This part joins a patrol robot's road wheel to its drive shaft. 400 are needed a year.

Distances run outward along the axle from the outer face of the outboard bearing.
- Shaft: 25 mm, with a key 8 x 7 x 18 that stands 3 mm proud. A nut with a 40 mm washer clamps the part against the bearing's inner ring (33.6 mm outside) from 34 mm out. The outer ring starts at 34.1 mm diameter.
- A lip seal for a 40 mm shaft runs on the part from 4.5 to 11.5 mm. The fixed housing ends at 12.
- Wheel: its disc seats at 24 mm, with a 60 mm pilot and four M10 studs on a 100 mm circle.
- A dust cap presses onto a 48 mm seat outside the wheel.
- Room inside the rim: 136 mm across.
- Loads: 70 N m peak either way, 392 N of weight, and 314 N sideways at 178 mm radius.
- Road spray and grit.

The key decides the material. At 70 N m it pushes with 70 / 0.014 = 5 kN on a flat 3 mm high and 10 long, which is 167 MPa, reversed at every turn of the robot. C45 steel bears that, and it can also be hardened, to give the seal a journal that grit wears slowly. Aluminium would be poor at both.

All the working faces are round about one axis, so the part is turned from bar and its 8 mm keyway is broached right through. A nose 33.8 mm across and 1 mm long presses on the inner ring alone; the 40 mm seal journal behind it would otherwise rub the outer ring. The flange starts at 14 mm, 2 clear of the housing. It is 10 mm thick and 124 across, which leaves 7 mm of steel outside the stud holes. The 60 mm pilot centres the wheel, so the studs only clamp. Beyond it the end steps down to the cap's 48 mm seat. Zinc keeps the rust off, except on the seal journal, where the lip would wear it away; grease protects the steel there.

Grit decides the journal's surface: plain C45 has about 200 HB and would soon be grooved, and the lip needs at least 55 HRC, about 560 HB. So the 40 mm journal is induction-hardened to that, 1 mm deep, and plunge-ground to Ra 0.2 to 0.8 µm. The hard, ground band runs from 3.5 to 12.5 mm, which covers the seal and keeps the grinding wheel 1.5 mm off the flange. The bore is finished and the keyway broached after the hardening, in steel that is still soft, so that the heat can't warp them; the journal is ground last, true to the bore. It is then masked from both the pickling acid and the zinc, because hydrogen from either bath could crack so hard a layer.

The model, in CadQuery:

```python
"""Hub. Its axis is z, which runs outward from the robot's middle; the outboard bearing's outer face is at z = 298 (HUB_X)."""

import cadquery as cq

STUD_CIRCLE, HUB_PILOT = 100, 60
BEARING_X, BEARING_GAP = 256, 12
HUB_BEARING = (25, 52, 15, 33.6)  # 6205: bore, outside, width, inner ring
HUB_X = BEARING_X + 2 * HUB_BEARING[2] + BEARING_GAP
HUB_FLANGE_X = 312
RIM_X = 322
HUB_END = 332
HUB_KEY = (8, 7, 18)

SEAL_SHAFT, CAP_SEAT = 40, 48  # the seal's journal is induction-hardened to at least 55 HRC, ground, and masked from the zinc
HUB_SECTION = [(13, HUB_X), (16.9, HUB_X), (16.9, HUB_X + 1), (SEAL_SHAFT / 2 - 1, HUB_X + 1), (SEAL_SHAFT / 2, HUB_X + 3.5), (SEAL_SHAFT / 2, HUB_FLANGE_X), (61, HUB_FLANGE_X), (62, HUB_FLANGE_X + 1), (62, RIM_X - 1), (61, RIM_X),
               (HUB_PILOT / 2, RIM_X), (HUB_PILOT / 2, RIM_X + 4), (HUB_PILOT / 2 - 0.5, RIM_X + 4.5), (CAP_SEAT / 2, RIM_X + 4.5), (CAP_SEAT / 2, HUB_END - 0.5), (CAP_SEAT / 2 - 0.5, HUB_END), (13, HUB_END), (12.52, HUB_END - 0.5), (12.52, HUB_X + 0.5)]
HUB_KEYWAY = 15.7

hub = cq.Workplane("XZ").polyline(HUB_SECTION).close().revolve(360, (0, 0), (0, 1))

studs = (
    cq.Workplane("XY", origin=(0, 0, RIM_X))
    .polarArray(STUD_CIRCLE / 2, 45, 360, 4)
    .circle(10 / 2)
    .extrude(-11)
)
keyway = cq.Workplane("XY", origin=(0, 0, HUB_X)).box(
    HUB_KEYWAY, HUB_KEY[0], HUB_END - HUB_X, centered=(False, True, False)
)

result = hub.cut(studs).cut(keyway)
```
